Each throw of the robot's crankshaft has two webs, and two connecting bars turn side by side between them. Design the piece that joins the webs and carries the bars.

Measure from the middle of the throw. The webs' inner faces are at ±8.05 mm and their outer faces at ±15.95 mm. Frames pass about 2 mm further out, so nothing may stand proud. Each web has a cross-shaped hole, 4.68 mm across with 1.82 mm slots and 0.8 mm inside corners. Small nibs in it close to 4.5 mm. The bars have round 4.9 mm holes and run dry at 30 rpm.

A pupil pushes the webs on by hand and must not be able to push them too far, or the bars will jam. Each bar pushes with up to 25 N, and up to 0.28 N m passes through to the next throw. 80,000 a year.

The piece has to be stiff, keyed at both ends and round enough for the bars. I use a cross-shaped axle, 4.7 mm across with 1.84 mm ribs, moulded in PBT with 30 % glass.

With 25 N from each bar, 4 mm inside a web, it bends with about 100 N mm. The section modulus is about 7.1 mm³, so that is 14 MPa. Torque adds to this at the roots of the ribs, which is why they have 0.8 mm fillets.

From 6.85 to 8.05 mm on each side of the middle the grooves are filled to the full round. The web's cross hole can't pass that, so it stops at 8.05 mm and the bars keep their end play. The length is 31.6 mm, which leaves each end 0.15 mm under the web's outer face. The ends have a 0.4 mm chamfer to find the holes. The two-plate mould parts along the axis.

The part in CadQuery (millimetres):

```python
"""Crank pin."""

import cadquery as cq

PITCH = 8
PLATE_T = 3.9
AXLE_D, AXLE_RIB, AXLE_END_GAP, AXLE_CHAMFER = 4.7, 1.84, 0.2, 0.4
AXLE_FILLET, AXLE_STOP_L = 0.8, 1.2


def axle_seat(layers):
    """From an axle's middle to the inner face of a crank web; the axle's end then lies just under the web's outer face."""
    return (layers / 2 - 0.75) * PITCH - PLATE_T / 2


layers = 4
stops = (-1, 1)

length, seat = layers * PITCH - 2 * AXLE_END_GAP, axle_seat(layers)
axle = (
    cq.Workplane("YZ", origin=(-length / 2, 0, 0))
    .circle(AXLE_D / 2)
    .extrude(length)
    .faces("<X or >X")
    .edges()
    .chamfer(AXLE_CHAMFER)
)
stop_boxes = (
    cq.Workplane("XY")
    .pushPoints([(end * (seat - AXLE_STOP_L / 2), 0) for end in stops])
    .box(AXLE_STOP_L, 3 * AXLE_D, 3 * AXLE_D)
)
grooves = (
    cq.Workplane("YZ")
    .rarray(AXLE_D + AXLE_RIB, AXLE_D + AXLE_RIB, 2, 2)
    .box(AXLE_D, AXLE_D, 2 * length)
    .edges("|X")
    .fillet(AXLE_FILLET)
    .cut(stop_boxes)
)

result = axle.cut(grooves)
```
